This is the structural floor of a robot's outer arm; 600 a year, indoors. Datum: elbow axis and underside, x towards the tool, mm.

- Elbow reducer, below: 90 pilot, face at 2 up, twelve M3 on 84, screwed from above.
- Elbow motor, above: face at 20, pilot 50, four M5 on 70.
- Tool-shaft nut, x 275: body 56, flange seat at 32, six M4 on 64. Boss beneath: 98 pilot, three M4 on 80.
- Drive bracket, seat at 32: a walled foot from x 62 to 318, 104 wide. M6 at (78, ±54) and (250, ±49); 5 mm pins at (170, ±54).
- Panel foot, seat at 12: M4 at (−66.5, ±11).
- Stop pin, from below, x 74: M12, 20 mm foot sunk 5; 990 N sideways.
- Cover skirt, outside: x −86 to 351, ±91, 3 thick.
- Earth screw, from above: M4 at (48, 31), on a bare face at 20.5.
- Pins, from below: 3 mm at 15° on the reducer's 84, to clock it; 5 mm at (55, 0) and (170, ±54), to set the zero of elbow and tool shaft.

Loads: 135 N vertically at the tool, 73 N m about the elbow. Stiffness matters most.

Stiffness between the elbow and the tool nut governs, with many seats at different heights. A sand casting in A356 joins them in one piece, and its flat underside can lie on the mould's parting plane. All seats are then milled from above or below.

The floor is 4 mm thick with a 19 mm rim, set 5.5 mm inside the skirt's outline, so the cover's 3 mm wall clears it by about 2.5 mm. A wall rises to 32 mm under the bracket's foot and closes round the nut's hub.

The narrow place is between the elbow hub and that wall. A solid web 22 mm deep and 86 mm wide bridges it, with a cheek rising to 30 mm on each side. The 135 N load stresses the web by only 135 × 220 / (86 × 22² / 6) = 4 MPa, so its depth serves stiffness.

Bosses carry the bracket's screws and pins. A 24 mm deep boss holds the stop pin.

The model, in build123d:

```python
"""Outer frame."""

import math
from build123d import *

OUTER_LINK = 275
INNER_Z, OUTER_Z = 277, 356  # undersides of the inner and the outer arm, above the underside of the robot's base
LEAD_IN = 0.5
PITCH = {3: 0.5, 4: 0.7, 5: 0.8, 6: 1, 8: 1.25, 10: 1.5, 12: 1.75}
CLEAR = {3: 3.4, 4: 4.5, 5: 5.5, 6: 6.6, 8: 9}
CBORE = {3: (6.5, 3.3), 4: (8, 4.5), 5: (10, 5.5), 6: (11, 6.5), 8: (14, 8.5)}
CAST_WALL, RIB_T, DRAFT, COVE = 4, 3.4, 1.5, 2.5
THREAD_L = dict(plate=12, flange=11.5, motor=10, cap=8, nut=10.5, boss=8, bracket=12, post=12, shaft=16)  # by what is screwed on
ELBOW_STOP_ORBIT = 74
STOP_D = 20
STOP_M = 12
STOP_SINK = 5
STOP_BOSS_D = 28
STOP_BOSS_H = 24
RING_DOWEL_D, RING_DOWEL_L, ZERO_PIN_D, ZERO_PIN_DEPTH = 3, 10, 5, 8  # H7
ELBOW_ZERO_R = 55
ROLL_ZERO = [(170, -54), (170, 54)]
SIZE_20 = dict(inner=70, outer=90, length=33.5, teeth=12, wave=49, m=3, inner_pcd=62, outer_pcd=84, seals=(53, 72))
INNER_SCREWS = 16
OUTER_SCREWS = 12
SEAL_DEPTH = 1.15
SEAL_WIDTH = 2.1
FRAME_60 = dict(side=60, pilot=50, pcd=70, m=5, flange=8, shaft=14, reach=30, key=5, brake=30, encoder=24)
ELBOW_SEAT_Z = 47.5
BOSS_D = 18
FRAME_GAP, FRAME_DECK, FRAME_RIM, HUB_D, HUB_Z, PAD_Z = 5.5, 4, 19, 98, 20, 32
WEB_Z, WEB_HALF, CHEEK_FROM, CHEEK_Z = 22, 43, 24, 30  # a deep web and two cheeks tie the elbow's hub to the wall under the drive bracket
MOTOR_SEAT_D, FOOT_PAD_Z, EARTH_SEAT = 92, 12, (11, 1.5)
RIM_LEAN = 0.5
FRAME_EARTH = (48, 31)
FRAME_SEAT_Z = ELBOW_SEAT_Z + SIZE_20["length"] + INNER_Z - OUTER_Z
NOSE_HUB_D, FRAME_VENTS = 89, [(x, s * y) for x, y in ((20, 68), (210, 25)) for s in (-1, 1)]
NUT_D = 56
NUT_PCD = 64
NUT_SCREWS = 6
BOSS_STEP_D = 98
BOSS_PCD = 80
BOSS_CLOCK = 25
BOSS_PILOT_H = 1.5
BRACKET_REAR, BRACKET_SHOULDER, BRACKET_HALF, BRACKET_NOSE_R, BRACKET_CORNER = 62, 215, 52, 43, 12
BRACKET_SCREWS = [(x, s * y) for x, y in ((78, 54), (250, 49)) for s in (-1, 1)]
BRACKET_DOWELS = [(170, -54), (170, 54)]
DOWEL_D = 5
DOWEL_DEPTH = 10
SKIRT = (-86, 351, 91, 72)
PANEL_LEG_HALF = 22
PANEL_FOOT_X = -72
PANEL_FOOT_SCREWS = [(-66.5, -11), (-66.5, 11)]
HANG = (Align.CENTER, Align.CENTER, Align.MAX)
FLIP = Rot(180, 0, 0)
NOSE = (OUTER_LINK, 0)


def polar(r, angle, centre=(0, 0)):
    return centre[0] + r * math.cos(math.radians(angle)), centre[1] + r * math.sin(math.radians(angle))


def ring(count, pcd, start=0, centre=(0, 0)):
    return [polar(pcd / 2, start + k * 360 / count, centre) for k in range(count)]


def over(points, z):
    return [Location((x, y, z)) for x, y in points]


def under(points, z):
    return [Location((x, y, z)) * FLIP for x, y in points]


def sink(places, d, depth):
    with Locations(*places):
        Cylinder(d / 2, depth, align=HANG, mode=Mode.SUBTRACT)


def tap(places, m, depth):
    """Threads at their major diameter, the core hole three pitches deeper."""
    sink(places, m, depth)
    sink(places, m - PITCH[m], depth + 3 * PITCH[m])


def counterbore(places, m, depth):
    sink(places, CLEAR[m], depth)
    sink(places, *CBORE[m])


def seat(places, d, depth):
    """A pilot bore with its lead-in."""
    sink(places, d, depth)
    with Locations(*places):
        Cone(d / 2, d / 2 + LEAD_IN, LEAD_IN, align=HANG, mode=Mode.SUBTRACT)


def stop_seats(places, depth):
    """A stop's thread, and the counterbore of its foot."""
    sink(places, STOP_M, depth)
    sink(places, STOP_D, STOP_SINK)


def narrowing(plan, z0, z1, draft, edge=0):
    """A plan, drafted from its full size at z0 toward z1, where its edge may be rounded."""
    with BuildPart() as prism:
        extrude(plan, abs(z1 - z0), dir=(0, 0, 1), taper=draft)
        if edge:
            fillet(prism.edges().group_by(Axis.Z)[-1], edge)
    return prism.part.moved(Pos(0, 0, z0)) if z1 > z0 else prism.part.mirror(Plane.XY.offset(z0 / 2))


def flank(root, height, draft):
    """Half the section of a boss or rib: drafted, with a cove where it leaves the wall."""
    up, toe = math.copysign(1, height), root + COVE + 0.2
    with BuildSketch() as section:
        Polygon((0, -up), (toe, -up), (toe, 0), (root, 0), (root - abs(height) * math.tan(math.radians(draft)), height), (0, height), align=None)
        fillet(section.vertices().sort_by_distance((root, 0, 0))[0], COVE)
    return section.sketch


def bosses(points, d, z, height):
    """Cast bosses on a wall at z."""
    for point in points:
        revolve(Plane((*point, z), x_dir=(1, 0, 0), z_dir=(0, -1, 0)) * flank(d / 2, height, DRAFT), Axis((*point, 0), (0, 0, 1)))


def rib(a, b, z, height):
    """A cast rib from a to b, on a wall at z."""
    way, half = Vector(b[0] - a[0], b[1] - a[1]), flank(RIB_T / 2 + abs(height) * math.tan(math.radians(1)), height, 1)
    with BuildSketch(Plane((*a, z), x_dir=Vector(0, 0, 1).cross(way), z_dir=way)) as section:
        add(half)
        mirror(about=Plane.YZ)
    extrude(section.sketch, way.length, dir=way.normalized())


def boat(angle, rear, front, half, widest, inset):
    """A point of the outer arm's outline, which is fuller behind its widest line than before it; angle 0 is the tail."""
    c, s = -math.cos(math.radians(angle)), -math.sin(math.radians(angle))
    reach, n = (front - inset - widest, 2.25) if c > 0 else (widest - rear - inset, 2.45)
    r = (abs(c) ** n + abs(s) ** n) ** (-1 / n)
    return widest + reach * r * c, (half - inset) * r * s


def cover_plan(z, rear, front, half, widest, inset=0.0, slope=0.0):
    """That outline at one height."""
    points = [Vector(x, y, z + slope * x) for x, y in (boat(angle, rear, front, half, widest, inset) for angle in range(0, 360, 15))]
    return Face(Wire([Edge.make_spline(points, periodic=True, parameters=list(range(25)))]))


def bracket_plan(inset, z):
    half = [(BRACKET_REAR + inset, BRACKET_HALF - inset), (BRACKET_SHOULDER, BRACKET_HALF - inset)]
    r, (x, y) = BRACKET_NOSE_R - inset, half[1]
    angle = math.degrees(math.atan2(y, x - OUTER_LINK) - math.acos(r / math.dist(half[1], NOSE)))
    half.append(polar(r, angle, NOSE))
    with BuildSketch(Plane.XY.offset(z)) as plan:
        with BuildLine():
            outline = Polyline(*half[::-1], *[(u, -v) for u, v in half])
            ThreePointArc(outline @ 1, (OUTER_LINK + r, 0), outline @ 0)
        make_face()
        fillet(plan.vertices().group_by(Axis.X)[0], BRACKET_CORNER - inset)
        fillet([v for v in plan.vertices() if abs(v.X - BRACKET_SHOULDER) < 0.01], 60 - inset)
    return plan.sketch


def outer_frame_casting(stock=0):
    """A tray with a rim, the elbow's hub, the spline nut's hub and a wall under the drive bracket. With stock, the upper faces stand out for machining."""
    root, top, gap, lean = FRAME_DECK - 1, PAD_Z + stock, FRAME_GAP, stock * math.tan(math.radians(1.2))
    with BuildPart() as tray:
        loft([cover_plan(FRAME_DECK, *SKIRT, gap + CAST_WALL + 0.7), cover_plan(FRAME_RIM + 1, *SKIRT, gap + CAST_WALL + 0.2)])
        fillet(tray.edges().group_by(Axis.Z)[0], COVE)
    with BuildSketch() as bay:
        add(bracket_plan(CAST_WALL + 0.4 - lean, 0))
        with Locations(NOSE):
            Circle(NOSE_HUB_D / 2 - lean, mode=Mode.SUBTRACT)
        fillet(bay.vertices().group_by(Axis.X)[-1], 4)
    with BuildPart() as frame:
        loft([cover_plan(0, *SKIRT, gap), cover_plan(FRAME_RIM, *SKIRT, gap + RIM_LEAN)])
        add(tray.part, mode=Mode.SUBTRACT)
        add(narrowing(bracket_plan(-1, 0), root, top, 1.2))
        with BuildSketch(Plane.XY.offset(root)) as hub:
            Circle(HUB_D / 2)
            Rectangle(BRACKET_REAR + 4, 2 * WEB_HALF, align=(Align.MIN, Align.CENTER))
            fillet([v for v in hub.vertices() if 0 < v.X < HUB_D / 2], 6)
        extrude(amount=WEB_Z - root, taper=DRAFT)
        with BuildSketch(Plane.XY.offset(root)):
            with Locations(((PANEL_FOOT_X - HUB_D / 4) / 2, 0)):
                RectangleRounded(-PANEL_FOOT_X - HUB_D / 4 - 1, 2 * PANEL_LEG_HALF - 6, 4)
        extrude(amount=FOOT_PAD_Z + stock - root, taper=DRAFT)
        for y in (-WEB_HALF, WEB_HALF):
            rib((CHEEK_FROM, y), (BRACKET_REAR + 3, y), FRAME_DECK, CHEEK_Z - FRAME_DECK)
        bosses([NOSE], NOSE_HUB_D + 2, FRAME_DECK, top - FRAME_DECK)
        add(narrowing(bay.sketch, top, FRAME_DECK, 1.2, COVE), mode=Mode.SUBTRACT)
        bosses(BRACKET_SCREWS + BRACKET_DOWELS, BOSS_D + 1, FRAME_DECK, top - FRAME_DECK)
        bosses([(ELBOW_STOP_ORBIT, 0)], STOP_BOSS_D, FRAME_DECK, STOP_BOSS_H - FRAME_DECK)
        for (x, y), rim in zip(BRACKET_SCREWS[:2] + BRACKET_DOWELS, (83, 83, 78.5, 78.5)):
            rib((x, y), (x, math.copysign(rim, y)), FRAME_DECK, FRAME_RIM - 2 - FRAME_DECK)
    return frame.part


def reducer_holes(size, which, centre=(0, 0)):
    count, starts = (INNER_SCREWS, (0, 11.25)) if which == "inner" else (OUTER_SCREWS, (15, 0))
    return ring(count, size[which + "_pcd"], starts[size is SIZE_20], centre)


def reducer_dowel(size, which, centre=(0, 0)):
    """Midway between a ring's first two screws."""
    (x0, y0), (x1, y1) = reducer_holes(size, which)[:2]
    return polar(size[which + "_pcd"] / 2, math.degrees(math.atan2(y0 + y1, x0 + x1)), centre)


with BuildPart() as frame:
    add(outer_frame_casting())
    seat(under([(0, 0)], 0), SIZE_20["outer"], FRAME_SEAT_Z)
    sink(over([(0, 0)], WEB_Z), MOTOR_SEAT_D, WEB_Z - HUB_Z)
    seat(over([(0, 0)], HUB_Z - SEAL_DEPTH), FRAME_60["pilot"], HUB_Z - SEAL_DEPTH)
    sink(over([(0, 0)], HUB_Z), FRAME_60["pilot"] + 2 * SEAL_WIDTH, SEAL_DEPTH)
    tap(over(ring(4, FRAME_60["pcd"], 45), HUB_Z), 5, THREAD_L["motor"])
    counterbore(over(reducer_holes(SIZE_20, "outer"), HUB_Z), 3, HUB_Z)
    sink(under([reducer_dowel(SIZE_20, "outer")], FRAME_SEAT_Z), RING_DOWEL_D, RING_DOWEL_L / 2)
    sink(under([(ELBOW_ZERO_R, 0), *ROLL_ZERO], 0), ZERO_PIN_D, ZERO_PIN_DEPTH)
    sink(over(PANEL_FOOT_SCREWS, FOOT_PAD_Z), 4, FOOT_PAD_Z)
    tap(over([FRAME_EARTH], WEB_Z), 4, THREAD_L["flange"] + EARTH_SEAT[1])
    sink(over([FRAME_EARTH], WEB_Z), *EARTH_SEAT)
    stop_seats(under([(ELBOW_STOP_ORBIT, 0)], 0), STOP_BOSS_H)
    sink(over(FRAME_VENTS, FRAME_DECK), CLEAR[6], FRAME_DECK)
    seat(over([NOSE], PAD_Z), NUT_D, PAD_Z)
    tap(over(ring(NUT_SCREWS, NUT_PCD, 0, NOSE), PAD_Z), 4, THREAD_L["nut"])
    seat(under([NOSE], 0), BOSS_STEP_D, BOSS_PILOT_H)
    tap(under(ring(3, BOSS_PCD, BOSS_CLOCK, NOSE), BOSS_PILOT_H), 4, THREAD_L["boss"])
    counterbore(under(BRACKET_SCREWS, 0), 6, PAD_Z)
    sink(over(BRACKET_DOWELS, PAD_Z), DOWEL_D, DOWEL_DEPTH)

result = frame.part
```
